The coil of our mains relay needs a former that holds its winding and its two solder tags. It is wound by machine: 620 turns of 0.335 mm enamelled wire.

All positions are from the yoke's top face on the core's axis, with the hinge toward -y.

- The core is 9 mm across. Its pole, 10 mm across, begins at z 24.4, and the core's shoulder must seat on the yoke without squeezing the former.
- The yoke is 3 mm thick and 18 mm wide from y -1 forward; behind that it widens evenly, to 22 mm at y -7. Its upright stands at y -11.5, and the bend's radius begins at y -10.
- Two tags, 0.8 x 0.5 mm with the wide side along y, run down to the circuit board at (±11.3, 0). They must stay put while the wire is wrapped and soldered.
- The relay's cover leaves 13.3 mm to each side of the axis.

The winding may reach 125 °C, and plastics must be flame class V-0. Make it for 24,000 relays a year, one in each.

Heat decides the material: glass-filled PBT V0 keeps its shape at 125 °C and beside a soldering iron. It is injection moulded, with two slides forming the winding's room.

The former is 24.1 mm long, which leaves 0.3 mm under the pole, so the core seats on the yoke. The flanges are 20 mm across and end where the yoke's bend begins. Between them and the 11 mm tube there is 22.1 x 4.5 = 99 mm2 for wire; 620 turns fill 620 x 0.335² = 70 mm2 of it, which leaves room for enamel and uneven layers. The tube's wall is only about 0.9 mm, to keep that space. A pin from each end forms the bore, so it is narrowest in the middle, at 9.06 mm.

Two ears on the lower flange hold the tags, out of the winder's way. They reach 2 mm down beside the yoke with 0.4 mm to its 18 mm toe, and 0.2 mm at their back corners, where the yoke widens. This also stops the former from turning more than about 3° either way. Each tag hole is 0.04 mm undersize, so the tag grips when pressed in.

The model, in build123d:

```python
"""Relay bobbin. Here z runs up from the circuit board's top face, so the yoke's top face, the brief's datum, lies at z 6.4."""

import math
from build123d import *

COVE = 0.4
FOOT_Z = 2.4
FOOT_SHEET = 1
YOKE_SHEET = 3
YOKE_Z = FOOT_Z + FOOT_SHEET
TOE_WIDTH = 18
POLE_Z = 32
CORE = 9
POLE = (10, 1.2)
BOBBIN_PLAY = 0.3  # under the pole, so that the core's shoulder always seats on the yoke
BOBBIN_Z = (YOKE_Z + YOKE_SHEET, POLE_Z - POLE[1] - BOBBIN_PLAY)
BOBBIN_FLANGE = 20
BOBBIN_WALL = 1
BOBBIN_TUBE = CORE + 2 * BOBBIN_WALL
COIL_TAG_X = 11.3
COIL_TAG = (0.8, 0.5)
TAG_GRIP = 0.04
EAR_END = COIL_TAG_X + 1.4
EAR_WIDTH = 3
EAR_Z = BOBBIN_Z[0] - 2
CUT = Mode.SUBTRACT


def both(half, middle=0):
    return middle - half, middle + half


def slab(x, y, z, mode=Mode.ADD):
    """A box between two values on each axis."""
    with Locations(tuple(sum(span) / 2 for span in (x, y, z))):
        Box(*(abs(b - a) for a, b in (x, y, z)), mode=mode)


def pull(sketch, span, plane=Plane.XY, taper=0, mode=Mode.ADD):
    """Extrudes a sketch between two values of the axis square to its plane; with taper, its walls lean in by that draft."""
    normal = Vector(*(abs(v) for v in plane.z_dir))
    start = Plane(normal * span[0], z_dir=normal * (span[1] - span[0]))
    prism = extrude(Pos(start.origin) * plane.location * sketch, abs(span[1] - span[0]), dir=start.z_dir, mode=Mode.PRIVATE if taper else mode)
    if taper:
        add([solid.draft(solid.faces().filter_by(start, reverse=True), start, taper) for solid in prism.solids()], mode=mode)


def turn(*points, mode=Mode.ADD):
    """Revolves an outline of (radius, z) about z."""
    revolve(Plane.XZ * outline(*points), Axis.Z, mode=mode)


def outline(*points):
    with BuildSketch(mode=Mode.PRIVATE) as sketch:
        Polygon(*points, align=None)
    return sketch.sketch


def pads(size, at=((0, 0),), radius=0):
    """Rectangles of one size, with round corners if a radius is given."""
    with BuildSketch(mode=Mode.PRIVATE) as sketch:
        with Locations(*at):
            RectangleRounded(size[0], size[1], radius) if radius else Rectangle(size[0], size[1])
    return sketch.sketch


def grown(size, by):
    return size[0] + by, size[1] + by


COIL_TAGS = [(-COIL_TAG_X, 0), (COIL_TAG_X, 0)]

(low, high), bore, rim, tube = BOBBIN_Z, CORE / 2 + 0.03, BOBBIN_FLANGE / 2, BOBBIN_TUBE / 2
with BuildPart() as bobbin:
    turn((bore + 0.1, low), (rim, low), (rim, low + BOBBIN_WALL - 0.05), (tube, low + BOBBIN_WALL), (tube, high - BOBBIN_WALL),
         (rim, high - BOBBIN_WALL + 0.05), (rim, high), (bore + 0.1, high), (bore, (low + high) / 2))
    fillet(bobbin.edges().filter_by(GeomType.CIRCLE).filter_by(lambda edge: math.isclose(edge.radius, tube)), COVE)
    for way in (-1, 1):  # ears for the coil's tags; they straddle the yoke's toe
        slab((way * (tube + BOBBIN_WALL), way * EAR_END), both(EAR_WIDTH / 2), (low, low + BOBBIN_WALL - 0.1))
        slab((way * (TOE_WIDTH / 2 + COVE), way * EAR_END), both(EAR_WIDTH / 2), (EAR_Z, low))
    pull(pads(grown(COIL_TAG[::-1], -TAG_GRIP), COIL_TAGS), (EAR_Z, low), mode=CUT)

result = bobbin.part
```
